- Carries the undriven side of a tilting camera ball, opposite its motor, on a thin ball bearing, 26 mm outside, 17 bore, 5 wide.
- Datum: the camera cradle's flat side, square to the tilt axis. On that axis it has an 8 mm hole, 4 mm deep, and round it four holes for 2.2 mm self-tapping screws on a 16 mm circle.
- The bearing's outer face is 18 mm from the datum; the ball's shell begins at 19 mm.
- The pin that enters the bearing must pull out freely.
- Room round the axis: 20 mm radius, up to a balance weight.
- The ball weighs about 0.5 kg. In a parachute's jerk of 165 m/s² the bearing takes half: 41 N.
- 30 a year.

Everything here but the screw holes is round and on one axis, so it is a turned cup in 6061-T6. Outside and bearing seat are cut in one chucking, which keeps them true to each other.

The cup is 30 mm across and 18 mm long, 1 mm short of the shell. The seat is bored to 26.02 mm and the bearing bonded in, because a press fit would pinch such thin rings. Behind it the bore narrows to 24 mm: a 1 mm shoulder stops the outer ring and stays clear of the inner one.

The 24 mm bore runs down to a 2 mm base. It saves weight and lets a driver reach the four screws from the open end before the bearing goes in; their heads span about 20 mm.

A spigot of 7.5 mm, 3 mm long, finds the cradle's hole with 0.25 mm all round. The load of 41 N on a lever of 15.5 mm is only 0.64 N m for the screws.

The part in OpenSCAD (millimetres):

```openscad
// Idler housing. Holds the idler bearing on the cradle.

$fn = 96;

LEAD_IN = 0.5;
PLAY = 0.5;  // wherever a sintered piece takes another in
GIMBAL_H = 22;
ROTOR_PCD = 16;
YOKE_IN = 55;
CRADLE_X = YOKE_IN - GIMBAL_H;
IDLER_X = 51;
HOUSING_D = 30;
HOUSING_BASE = 2;
HOUSING_ROOM = 24;
HOUSING_PILOT = 8;
HOUSING_PILOT_L = 3;
BEARING_D = 26;
BEARING_W = 5;
HOUSING_L = IDLER_X - CRADLE_X;
HOUSING_SEAT = BEARING_D + 0.02;  // a press would pinch so thin a bearing, so it is bonded
HOUSING_SCREW_D = 2.5;
eps = 0.01;

outer = HOUSING_D / 2;
seat = HOUSING_SEAT / 2;
room = HOUSING_ROOM / 2;
pilot = (HOUSING_PILOT - PLAY) / 2;

// Places its children evenly around a pitch circle.
module ring(pcd, count = 4, start = 45) {
    for (k = [0 : count - 1])
        rotate([0, 0, start + 360 * k / count])
            translate([pcd / 2, 0, 0])
                children();
}

// A body of revolution about z, from its (radius, z) corners.
module turned(points) {
    rotate_extrude()
        polygon(points);
}

difference() {
    turned([
        [0, -HOUSING_PILOT_L],
        [pilot - LEAD_IN, -HOUSING_PILOT_L],
        [pilot, LEAD_IN - HOUSING_PILOT_L],
        [pilot, 0],
        [outer, 0],
        [outer, HOUSING_L - LEAD_IN],
        [outer - LEAD_IN, HOUSING_L],
        [seat + LEAD_IN, HOUSING_L],
        [seat, HOUSING_L - LEAD_IN],
        [seat, HOUSING_L - BEARING_W],
        [room, HOUSING_L - BEARING_W],
        [room, HOUSING_BASE],
        [0, HOUSING_BASE]
    ]);

    ring(ROTOR_PCD, 4, 0)
        translate([0, 0, -eps])
            cylinder(d = HOUSING_SCREW_D, h = HOUSING_BASE + 2 * eps);
}
```
